A servo in the middle of a six-legged robot raises one end and lowers the other through this link.

From the servo's output axis, with the link level:
- The servo horn is 22 mm across, with four M2 threads, 4.8 mm deep, on a 16 mm circle: two on the link's long axis and two across it. The horn's own fixing screw lies sunk in its middle and should stay within reach.
- At 32 mm to each side a bush is pressed in from the horn's side. Its seat is 8.08 mm in diameter and 7.7 mm long, with a 10.5 mm flange.
- Motion: ±20°.
- Torque: 0.24 N m standing on one tripod, 1.4 N m if the servo stalls, possibly all taken at one end.

One link a year is needed. It runs dry, indoors.

Stall decides the strength: 1.4 N m at 32 mm is 44 N at one end. A flat bar 12 mm wide and 4.76 mm thick then sees 44 × 20 / 114 = 7.7 MPa where it leaves the hub, which is low for acetal. Flat acetal sheet is laser-cut to outline with no tooling.

The middle widens to a 24 mm disc to cover the horn and its screw circle, and 3 mm fillets blend it into the arms. The three 8 mm bores are reamed in one jig. The outer two give the bushes 0.08 mm of press. The middle one leaves the horn's own screw within reach.

The horn's screw holes are counterbored 1 mm deep on the mill. An M2 × 8 screw then has 4.2 mm of thread in the 4.8 mm horn; without the recess it would have 3.2 mm. The two outer bores have a 0.3 mm chamfer on the side from which the bushes enter.

The model, in CadQuery:

```python
"""Drive link."""

import cadquery as cq

ROD_X = 32  # centre pivot to rod
M2_CLEAR = 2.2
HORN_PCD = 16
LINK_T, LINK_W, LINK_BORE = 4.76, 12, 8
LINK_HUB_D = 24
EDGE_BREAK = 0.3
LINK_MOUTH = LINK_BORE + 2 * EDGE_BREAK
HORN_RECESS_D, HORN_RECESS = 4.2, 1
SIDES = (1, -1)
HORN_HOLES = [(HORN_PCD / 2 * c, HORN_PCD / 2 * s) for c, s in ((1, 0), (0, 1), (0, -1), (-1, 0))]


def link_bores(body):
    """The middle bore stays open and is chamfered on the outside; the outer two are chamfered on the horn's side, z = 0, where their bushes enter."""
    return (
        body.faces(">Z").workplane(origin=(0, 0, 0))
        .cskHole(LINK_BORE, LINK_MOUTH, 90)
        .faces("<Z").workplane(origin=(0, 0, 0))
        .pushPoints([(s * ROD_X, 0) for s in SIDES])
        .cskHole(LINK_BORE, LINK_MOUTH, 90)
    )


link = (
    cq.Workplane("XY")
    .slot2D(2 * ROD_X + LINK_W, LINK_W)
    .extrude(LINK_T)
    .union(cq.Workplane("XY").circle(LINK_HUB_D / 2).extrude(LINK_T))
    .edges("|Z")
    .filter(lambda e: abs(e.Center().x) < LINK_HUB_D / 2 and abs(abs(e.Center().y) - LINK_W / 2) < 0.01)
    .fillet(LINK_W / 4)
)
link = link_bores(link)
link = (
    link.faces(">Z").workplane(origin=(0, 0, 0))
    .pushPoints(HORN_HOLES)  # AX-12A horn
    .cboreHole(M2_CLEAR, HORN_RECESS_D, HORN_RECESS)
)

result = link
```
